- Holds the thruster that pushes an underwater vehicle sideways, and guides the water past it. Flooded; no pressure difference.
- Datum: thruster axis, z from the thruster's nose toward its propeller.
- Thruster: 50 mm in diameter to z 98, then tapering. It slides in nose last, before its propeller is fitted. Eight screw heads stand 2.2 mm proud of it, at z 10.5 and 86.5, 30° either side of its top and bottom lines.
- Propeller: 76 mm across, hub from z 122 to 140, shaft end at 150.
- Keel: its side walls have 87 mm openings on this axis. The propeller's side wall has its outer face at z 137.
- Keel floor: flat, 48 mm below the axis. Four 4.2 mm tapping screws come up through it at z 50 and 100, 24 mm either side. One M4 screw at z 94.5 on the centreline goes on into the thruster and locks it.
- Pressure hull: a cylinder 216 mm in diameter that lies across the tunnel, its lowest line 43 mm above the axis at z 50.
- Loads: about 35 N of thrust, either way.
- 30 a year.

A water tunnel, a clamp and a foot are wanted at once, in a shape no plain machine cuts in one piece. At 30 a year a mould cannot pay, so it is printed in PA12, which bears sea water and needs no assembly.

The tunnel's bore is 79 mm, which leaves the propeller 1.5 mm at its tips. A 3 mm wall makes it 85 mm outside, so it passes the keel's opening with 1 mm to spare all round. It runs from z 5 to 146 and so shrouds the whole propeller hub. Over it the pressure hull leaves only 0.5 mm, and printing may take 0.3 mm of that. If the two touch at assembly, up to 1 mm is sanded off the tunnel's crown, which leaves 2 mm of wall.

Four ribs only 4 mm thick hold the thruster in the stream. Their ends slope to let water by, and their seat is 50.3 mm, so the thruster slides in by hand.

The foot is 62 mm wide and 66 mm long, with 3.3 mm pilot holes. A 10 mm post carries the lock screw from floor to thruster, which keeps thrust from sliding it out.

The part in build123d (millimetres):

```python
"""Lateral cradle. The lateral thruster's tunnel, from 9 mm outside the keel's wall on the propeller's side to 38 mm short of the other wall, with its foot and the ribs that hold the thruster.

z runs from the thruster's nose toward its propeller, x up.
"""

from collections import namedtuple
from build123d import *

AXIS_Z = 221  # the pressure hull's axis, over the ground that the vehicle stands on
SIDES = (1, -1)  # either side of the thruster's axis
CLEAR = {2.5: 2.9, 3: 3.4, 4: 4.5, 5: 5.5, 6: 6.6}  # clearance holes of metric screws, by size
WALL = 4
KEEL = dict(high=203, half=92, front=14, rear=590, draft=2, front_r=18, rear_r=22, edge_r=14)
FLOOR_Z = AXIS_Z - KEEL["high"] + WALL
POD_END = 120
Pod = namedtuple("Pod", "d stator_d rotor_d stack_to to taper tail gland_r screw_angle")
SLIM_POD = Pod(d=50, stator_d=40, rotor_d=23, stack_to=65, to=91, taper=(98, POD_END), tail=0, gland_r=15.5, screw_angle=30)  # the lateral one
LATERAL_Z = 70
LATERAL_DUCT_D = 85
LATERAL_BORE = 79
LATERAL_DUCT = (5, 146)
CRADLE_RIBS, RIB_T, CRADLE_FOOT, LOCK_SCREW_AT = (20, 98), 4, (31, 42, 108), 94.5  # foot: half width, from, to
CRADLE_SCREWS = [(s * 24, z) for s in SIDES for z in (50, 100)]
DOWN = (Align.CENTER, Align.CENTER, Align.MAX)


def facing(at, way):
    """A place whose z points along way."""
    return Plane(at, z_dir=way).location


def radial(r, angle, z):
    """A place on a round face about z, looking outward."""
    return Rot(0, 0, angle) * Pos(r, 0, z) * Rot(0, 90, 0)


def outline(points, plane=Plane.XY):
    """A closed sketch through (u, v) corners; a third number rounds that corner, or chamfers it if negative."""
    with BuildSketch() as sketch:
        Polygon(*[p[:2] for p in points], align=None)
        for u, v, size in (p for p in points if len(p) > 2):
            corner = sketch.vertices().sort_by_distance((u, v, 0))[0]
            fillet(corner, size) if size > 0 else chamfer(corner, -size)
    face = sketch.face()
    return plane * (face if face.normal_at().Z > 0 else -face)


def section(*points):
    """Half a section in (radius, z), to be revolved about z."""
    return outline(points, Plane.XZ)


floor, (start, end), (half, foot_from, foot_to), (rib_from, rib_to) = FLOOR_Z - LATERAL_Z, LATERAL_DUCT, CRADLE_FOOT, CRADLE_RIBS
bore, r, seat = LATERAL_BORE / 2, LATERAL_DUCT_D / 2, SLIM_POD.d / 2 + 0.15
rib = section((seat - 1, rib_from + 3), (bore + 1, rib_from - 10), (bore + 1, rib_to + 10), (seat - 1, rib_to))
with BuildPart() as cradle:
    extrude(outline([(-half, foot_from, 6), (half, foot_from, 6), (half, foot_to, 6), (-half, foot_to, 6)], Plane.YZ.offset(floor)), amount=16)
    Cylinder(bore + 1, 2 * end, mode=Mode.SUBTRACT)
    revolve(section((bore, start, 1.4), (r, start, 1.4), (r, end, 1.4), (bore, end, 1.4)), axis=Axis.Z)
    for angle in range(0, 360, 90):
        extrude(Rot(0, 0, angle) * rib, amount=RIB_T / 2, both=True)
    with Locations(radial(-floor, 180, LOCK_SCREW_AT)):
        Cylinder(5, 1 - floor - seat, align=DOWN)
    Cylinder(seat, 2 * end, mode=Mode.SUBTRACT)
    with Locations(radial(-floor, 180, LOCK_SCREW_AT)):
        Hole(CLEAR[4] / 2, -floor)
    with Locations(*[facing((floor, y, z), (-1, 0, 0)) for y, z in CRADLE_SCREWS]):
        Hole(3.3 / 2, 12)

result = cradle.part
```
